Each drive wheel of a warehouse robot sits on a rocker whose tail must be stopped by a rubber buffer at the top of its swing. Design the piece that holds this buffer, 25 mm in diameter with an M6 x 6 stud, hanging with its upper face 105.1 above the floor. From the robot's centre, the buffer's axis is 60 to the rear and 190.8 out. Two steel walls of the welded chassis meet beside it: one runs lengthwise with its face 120 out, the other crosswise with its face 80 to the rear. The tyre's inner face is 208 out, and the rocker's head needs the room ahead of x = 42. If the front caster hangs free under a full, off-centre load, the tail pushes up with 1.7 kN. Indoors; 800 a year.

The buffer hangs in the corner of two walls, so a flat plate welded to both is enough: 33.5 x 83.3 mm of S235, laser-cut and tapped M6.

Both welds are needed. Held by the lengthwise wall alone, the plate would be a 71 mm cantilever: 1,700 × 70.8 / 225 mm³ = 535 MPa, more than twice the yield. The crosswise wall is only 20 mm from the screw. Even if just 32 mm of that edge works, the stress is 1,700 × 20 / 215 = 158 MPa.

The thickness of 6.35 also gives the 6 mm stud its full length of thread without a nut. The plate ends 203.3 out, flush with the buffer's rim and 4.7 short of the tyre. Its one free corner is rounded by 8.

The part in build123d (millimetres):

```python
"""Buffer bracket. In the corner of the lengthwise wall (WEB_Y) and the crosswise wall (GUARD_X); a rocker's upper buffer hangs from it.

x runs to the rear and y outward from the robot's centre; z = 0 is the plate's underside, 105.1 above the floor."""

from build123d import *

FLOOR_T = 6.35
PLATE_T = 9.53
WEB_Y = 120
GUARD_X = 80
ROCKER_Y = 186
BUFFER_D = 25
BUFFER_AT = (60, ROCKER_Y + PLATE_T / 2)


def window(x0, x1, y0, y1, radius=0, mode=Mode.SUBTRACT):
    """A rectangle between its edges, in the open sketch."""
    with Locations(((x0 + x1) / 2, (y0 + y1) / 2)):
        if radius:
            RectangleRounded(abs(x1 - x0), abs(y1 - y0), radius, mode=mode)
        else:
            Rectangle(abs(x1 - x0), abs(y1 - y0), mode=mode)


def circles(points, diameter, mode=Mode.SUBTRACT):
    with Locations(*points):
        Circle(diameter / 2, mode=mode)


x, y = BUFFER_AT
with BuildPart() as p:
    with BuildSketch() as s:
        window(x - BUFFER_D / 2 - 1, GUARD_X, WEB_Y, y + BUFFER_D / 2, mode=Mode.ADD)
        fillet(s.vertices().group_by(Axis.Y)[-1].sort_by(Axis.X)[0], 8)
        circles([BUFFER_AT], 6)
    extrude(amount=FLOOR_T)

result = p.part
```
